Two upright supports carry a robot arm's shoulder, one on each side, on a turntable. Take the shoulder's axis as datum. The servo's horn, or a hollow idler on the other side, is fixed by four M2 screws on an 8 mm radius, and a bush of 10.2 mm centres it. The turntable offers a vertical flat with M2.5 threads 12 mm to either side and 2 mm dowels 16 mm to either side, all 23.8 mm below the axis. This flat stands 3 mm further out than the horn's face, and a 3 mm flange on the bush makes up the difference. A fixed ring beneath the turntable reaches up to 27 mm below the axis and must not be touched. The servo can stall at 3.8 N m, all of it through one support; normal work is about 1 N m. Four pieces a year.

All the interfaces lie in one flat plane, so I cut the bracket from 3 mm aluminium sheet. The small holes are narrower than the sheet is thick, and are drilled or reamed after the laser.

The dowels take the torque. They stand 32 mm apart, so a stall puts 3.8/0.032 = 119 N on each, or 20 MPa on the hole's wall. The two M2.5 screws then only hold the bracket to the flat.

The head is a 12 mm radius round a 10.5 mm hole, which leaves 2.8 mm outside the M2 screws. From there the sides widen to a 38 mm foot that ends 0.3 mm above the fixed ring. The M2 screws hold the working torque by friction; in a full stall they may slip by their clearance and bear on their holes.

The part in FreeCAD (millimetres):

```python
"""Shoulder bracket."""

import math
import FreeCAD as App
import Part
from FreeCAD import Vector

CHAIN_PITCH = 7.26  # ladder chain size 18
TAB_TOP = 3.8
LINK_HEIGHT = 7.4
WHEEL_TEETH = 24
WHEEL_R = CHAIN_PITCH / 2 / math.sin(math.pi / WHEEL_TEETH)
AXLE_HEIGHT = WHEEL_R + TAB_TOP + LINK_HEIGHT
HORN_CIRCLE = 8
SLIP = 0.05
CLEAR = {2: 2.4, 2.2: 2.6, 2.5: 2.9, 2.9: 3.3, 3: 3.4}
PLATE = 2
SPINE_TOP = 47.5
DECK = AXLE_HEIGHT + SPINE_TOP
BLOCK_THICK = 7
RING_HEIGHT = 6.5
BLOCK_TOP = DECK + PLATE + BLOCK_THICK
BRACKET_THICK, BRACKET_R, BRACKET_HOLE, BRACKET_FOOT, BRACKET_SCREW, BRACKET_SCREW_Z = 3, 12, 10.5, 19, 12, 11.7
DOWEL_D = 2
BRACKET_DOWEL = 16
SHOULDER_Z = 131
MIDDLE = ((0, 0),)


def polar(r, degrees):
    return r * math.cos(math.radians(degrees)), r * math.sin(math.radians(degrees))


def ring_of(r, count, start=0):
    return [polar(r, start + 360 * k / count) for k in range(count)]


HORN_HOLES = ring_of(HORN_CIRCLE, 4, 45)


def bore(d, z0, z1, at=MIDDLE):
    return [Part.makeCylinder(d / 2, z1 - z0, Vector(x, y, z0)) for x, y in at]


BRACKET_SCREWS, BRACKET_DOWELS = ([(side * x, BLOCK_TOP + BRACKET_SCREW_Z - SHOULDER_Z) for side in (-1, 1)] for x in (BRACKET_SCREW, BRACKET_DOWEL))

foot, lean = BLOCK_TOP + RING_HEIGHT + PLATE + 0.3 - SHOULDER_Z, 18
right = Vector(*polar(BRACKET_R, lean), 0)
left = Vector(*polar(BRACKET_R, 180 - lean), 0)
sides = Part.makePolygon([
    left,
    Vector(-BRACKET_FOOT, foot + 4, 0),
    Vector(-BRACKET_FOOT, foot, 0),
    Vector(BRACKET_FOOT, foot, 0),
    Vector(BRACKET_FOOT, foot + 4, 0),
    right,
])
crown = Part.Arc(right, Vector(0, BRACKET_R, 0), left).toShape()
bracket = Part.Face(Part.Wire(sides.Edges + [crown])).extrude(Vector(0, 0, BRACKET_THICK))

holes = bore(BRACKET_HOLE, 0, BRACKET_THICK)
holes += bore(CLEAR[2], 0, BRACKET_THICK, HORN_HOLES)
holes += bore(CLEAR[2.5], 0, BRACKET_THICK, BRACKET_SCREWS)
holes += bore(DOWEL_D + SLIP, 0, BRACKET_THICK, BRACKET_DOWELS)

result = bracket.cut(holes)
Part.show(result)
```
